When the air fails, a gripper stays locked. Someone then pushes its mechanism back by hand, through the front plate.

- Front plate: 7 mm thick, with a plain 6 mm hole. Datum: its rear face.
- Behind it: a flat steel lug on the piston's rod end, 3 mm from the datum when locked. It must be pushed back 5.5 mm. In a hard stroke it comes up to 0.8 mm nearer for a moment, and must not jam the plunger.
- Side room behind the plate: 11.6 mm.
- Force: about 100 N by hand.
- It must not fall out or be pushed in too far, in any position of the gripper.
- Weld spatter in front. 600 a year.

A turned C45 pin does this without a spring. It is 5.95 mm across and slides in the 6 mm hole.

When it is fully out, its tail stands 2 mm behind the plate, 1 mm short of the lug, so the lug's extra 0.8 mm cannot jam it. If it has slid in under its own weight, the lug just pushes it out again. The front head stands 6.5 mm off the plate. Pushed until the head lands, the plunger takes up the 1 mm gap and moves the lug by the 5.5 mm required. The plate itself is the stop.

The head is 10 mm across and 2 mm thick, with a chamfered rim for the hand. A groove 4 mm in diameter, just behind the plate, takes an E-clip that keeps the plunger in and fits the side room. At 100 N the groove sees only 8 MPa. The pin is blackened.

CAD program (CadQuery, mm):

```python
"""Release plunger."""

import cadquery as cq

LEAD = 0.5  # chamfer on the head's rim
SMALL_LEAD = 0.3
SLIP_FIT = 0.05
NOSE_T = 7
PLUNGER_D = 6
PLUNGER_HEAD_D = 10
PLUNGER_HEAD_T = 2
PLUNGER_TRAVEL = 6.5
CLIP_GROOVE_D = 4
CLIP_GROOVE_W = 0.75
PLUNGER_TAIL = 2

neck, d = NOSE_T + PLUNGER_TRAVEL, PLUNGER_D - SLIP_FIT

# the E-clip's ring groove
clip_groove = (
    cq.Workplane("XY", origin=(0, 0, -CLIP_GROOVE_W))
    .circle(PLUNGER_D / 2)
    .circle(CLIP_GROOVE_D / 2)
    .extrude(CLIP_GROOVE_W)
)

result = (
    cq.Workplane("XY", origin=(0, 0, neck))
    .circle(PLUNGER_HEAD_D / 2)
    .extrude(PLUNGER_HEAD_T)
    .faces(">Z")
    .edges()
    .chamfer(LEAD)
    .faces("<Z")
    .workplane()
    .circle(d / 2)
    .extrude(neck + PLUNGER_TAIL)
    .faces("<Z")
    .edges()
    .chamfer(SMALL_LEAD)
    .cut(clip_groove)
)
```
